A four-legged steel stand carries a loaded cart in front of a machine. Near the floor its legs need tying together lengthwise, one tie on each long side.

- Legs: mild steel angle 50 x 50 x 5, corners outward. Between the inner faces of their flanges the long side measures 1020.
- The tie's top lies 252 above the floor. The legs end at 115.
- At each end it meets a cross tie of 50 x 50 x 5 angle at the same height, at a right angle.
- Load: the cart's weight goes down the legs. The tie takes at most the 200 N with which somebody pulls the cart, lengthwise.
- Workshop floor, often wet; painted with the stand.
- No sharp ends where feet pass.
- 100 a year.

Strength hardly matters: 200 N on the 475 mm² of a 50 x 50 x 5 angle is 0.4 MPa. I still use that angle, because legs and cross ties are made of it. One stock size serves the stand's frame, and the corners come out flush.

The mitres are sawn for a heel of 1020 mm, the whole room between the legs' flanges. With its tips ground off, the tie is 1013 mm long. One flange lies level on top and points inward, and the other hangs down against the legs, where the weld has a long edge.

Both ends are mitred at 45 degrees, so the level flange closes with the cross tie's and leaves no corner to catch a foot.

Rolled angle of this size has a root radius of 7 mm, which the program leaves out of the tie's own section. In the legs' inner corners it would keep sharp tips of the heel 7 mm off the legs' flanges. So each tip is ground off square to the mitre, starting 7 mm from the end of the sawn heel, and the tie lies flat against the legs. The cross ties meet the same radii, and I ask their designer to take the same 7 mm off their tips. The closed mitres then locate the tie lengthwise.

Two saw cuts and two ground tips make the whole part, and it is painted after the stand is welded.

The part in CadQuery (millimetres):

```python
"""Long tie.

The origin is the middle of its heel, in the top face, which lies 252 above the floor. x runs along the tie, and y points inward.
"""

import cadquery as cq

ANGLE, ANGLE_T = 50, 5
ROOT_R = 7  # in the legs' inner corners; the heel's tips are ground off to clear it
STAND_FROM = 570
STAND_TO = 1600
STAND_L = STAND_TO - STAND_FROM


def angle_section(leg, wall):
    """An equal angle with its heel at the origin, one leg along +y and one hanging down."""
    return (
        cq.Workplane("YZ")
        .polyline([(0, 0), (leg, 0), (leg, -wall), (wall, -wall), (wall, -leg), (0, -leg)])
        .close()
    )


leg = ANGLE
wall = ANGLE_T
length = STAND_L - 2 * ANGLE_T
mitred = True

part = angle_section(leg, wall).extrude(length / 2, both=True)
if mitred:
    part = part.intersect(
        cq.Workplane("XY")
        .polyline(
            [
                (ROOT_R - length / 2, 0),
                (length / 2 - ROOT_R, 0),
                (length / 2 - ROOT_R / 2, ROOT_R / 2),  # from here the mitre runs on
                (0, length / 2),
                (ROOT_R / 2 - length / 2, ROOT_R / 2),
            ]
        )
        .close()
        .extrude(-leg)
    )

result = part
```
